- The left outer wall of a four-wheeled robot's body, between two wheels and over the battery bay. IP54, road spray.
- Datum: distances outward from the robot's middle, y forward from its centre, z from the ground.
- Inner face: 310 out up to z 440, 299 out from z 451 to the lid frame at z 484.5. Underside of the bay floor at z 196.
- Ends: the lower face runs from y -446 to 432, the upper from -439 to 439, where corner panels join. Only the lower face's rear end meets a corner box instead, which stands 12 proud of its panel and is bevelled up to z 382.
- Tyres: 398 across, middle 355 out, at y -330 and 355, axles at z 199. They rise 29. The 76 wide shoulder, with its tread lugs, reaches radius 186. The front one steers up to 30 degrees.
- A door seals on a foam frame, 150 (y) × 172 (z) inside, centred at y 10, z 313. It has four M4 screws at (y, z) -78, 250; 106, 250; 152, 412; -78, 400. No water may pass the screws.
- Quantity: 100 a year.

This is a long, thin wall, so stiffness has to come from its shape. I fold it from one 1.5 mm DC01 blank: the step from 310 to 299 becomes two 45 degree bends along its whole length, which stiffen the edge under the lid frame.

The rear wheel only rises and falls. At full rise its shoulder reaches 199 + 29 + 186 = 414, so the rear arch is cut at z 424. The front tyre also swings inward as it steers. Its arch is cut at 433, above even the top of the tread at 427.

The door opening is 150 × 172 with corner radii of 4, matching the foam's inside edge. Four 5.4 holes take M4 clinch nuts with closed ends, so the screws open no path for water. Laser cutting makes the arches, opening and holes in one pass, without tools.

CAD program (CadQuery, mm):

```python
"""Left side."""

import math
import cadquery as cq

SKIN = 1.5
BAND_X, BELT_X = 299, 310
NOSE_X = 164
NOSE_Y = 529
CORNER_SLOPE = 2 / 3
SILL_Z = 196
BELT_Z = 440
LEDGE_Z = 451
CORNER_BOX_PROUD = 12
BAY_Y = 130
REAR_ARCH_TIP_Z = 382  # the corner box is bevelled up to it, clear of the tyre at full bump
REAR_ARCH = [(-442, REAR_ARCH_TIP_Z), (-436, 424), (-196, 424), (-140, 352), (-BAY_Y, 300), (-BAY_Y, SILL_Z)]
FRONT_ARCH_Z = 433
FRONT_ARCH = [(BAY_Y, SILL_Z), (134, 260), (160, 330), (200, 385), (248, FRONT_ARCH_Z)]  # cut back for the steered tyre
DOOR_SCREWS = [(-78, 250), (106, 250), (152, 412), (-78, 400)]
DOOR_OPENING, DOOR_OPENING_AT = (150, 172), (10, 313)
RIM_Z = 490
LID_GASKET = 2
RIM_FRAME = 2
WALL_TOP = RIM_Z - SKIN - LID_GASKET - RIM_FRAME
CLINCH_HOLE = {4: 5.4, 5: 6.4, 6: 8.75}


def corner_y(x, proud=0):
    """How far from the middle a corner panel is at x."""
    return NOSE_Y - (x - NOSE_X) * CORNER_SLOPE + proud * math.hypot(1, CORNER_SLOPE)


def bend(x, z, start, end, rear, front):
    """A bend of the sheet round the line through x, z, from the angle start to end."""

    def point(radius, angle):
        a = math.radians(angle)
        return x + radius * math.cos(a), z + radius * math.sin(a)

    middle = (start + end) / 2
    inner, outer = SKIN, 2 * SKIN
    return (
        cq.Workplane("XZ", origin=(0, front, 0))
        .moveTo(*point(inner, start))
        .threePointArc(point(inner, middle), point(inner, end))
        .lineTo(*point(outer, end))
        .threePointArc(point(outer, middle), point(outer, start))
        .close()
        .extrude(front - rear)
    )


band_y, rear_y, front_y = corner_y(BAND_X), corner_y(BELT_X, CORNER_BOX_PROUD), corner_y(BELT_X)

# The ledge leans at 45 degrees; each flat stops short of the fold lines by the setback of its bend
ledge_width = math.hypot(BELT_X - BAND_X, LEDGE_Z - BELT_Z)
belt_back = SKIN * math.tan(math.radians(45 / 2))
band_back = 2 * SKIN * math.tan(math.radians(45 / 2))
low, high = belt_back, ledge_width - band_back


def ledge_end(y, up):
    """How far from the middle the ledge ends, at a distance up its slope from the belt."""
    return y + (band_y - y) * up / ledge_width


belt_top = BELT_Z - belt_back
band_bottom = LEDGE_Z + band_back

# Belt, with the door opening and its screws
belt = (
    cq.Workplane("YZ", origin=(-BELT_X, 0, 0))
    .polyline([
        (front_y, belt_top), (-rear_y, belt_top), (-rear_y, REAR_ARCH_TIP_Z),
        *REAR_ARCH, *FRONT_ARCH, (front_y, FRONT_ARCH_Z),
    ])
    .close()
    .extrude(-SKIN)
)
door = (
    cq.Workplane("YZ", origin=(-BELT_X, 0, 0))
    .center(*DOOR_OPENING_AT)
    .rect(*DOOR_OPENING)
    .extrude(5, both=True)
    .edges("|X")
    .fillet(4)
)
screws = (
    cq.Workplane("YZ", origin=(-BELT_X, 0, 0))
    .pushPoints(DOOR_SCREWS)
    .circle(CLINCH_HOLE[4] / 2)
    .extrude(5, both=True)
)
belt = belt.cut(door).cut(screws)

# Ledge
ledge = (
    cq.Workplane(cq.Plane(origin=(-BELT_X, 0, BELT_Z), xDir=(0, 1, 0), normal=(1, 0, -1)))
    .polyline([
        (-ledge_end(rear_y, low), low), (ledge_end(front_y, low), low),
        (ledge_end(front_y, high), high), (-ledge_end(rear_y, high), high),
    ])
    .close()
    .extrude(-SKIN)
)

# Band
band = (
    cq.Workplane("YZ", origin=(-BAND_X, 0, 0))
    .center(0, (band_bottom + WALL_TOP) / 2)
    .rect(2 * band_y, WALL_TOP - band_bottom)
    .extrude(-SKIN)
)

belt_bend = bend(-BELT_X + SKIN, belt_top, 180, 135, -ledge_end(rear_y, low), front_y)
band_bend = bend(-BAND_X - 2 * SKIN, band_bottom, -45, 0, -band_y, ledge_end(front_y, high))

result = belt.union(belt_bend).union(ledge).union(band_bend).union(band)
```
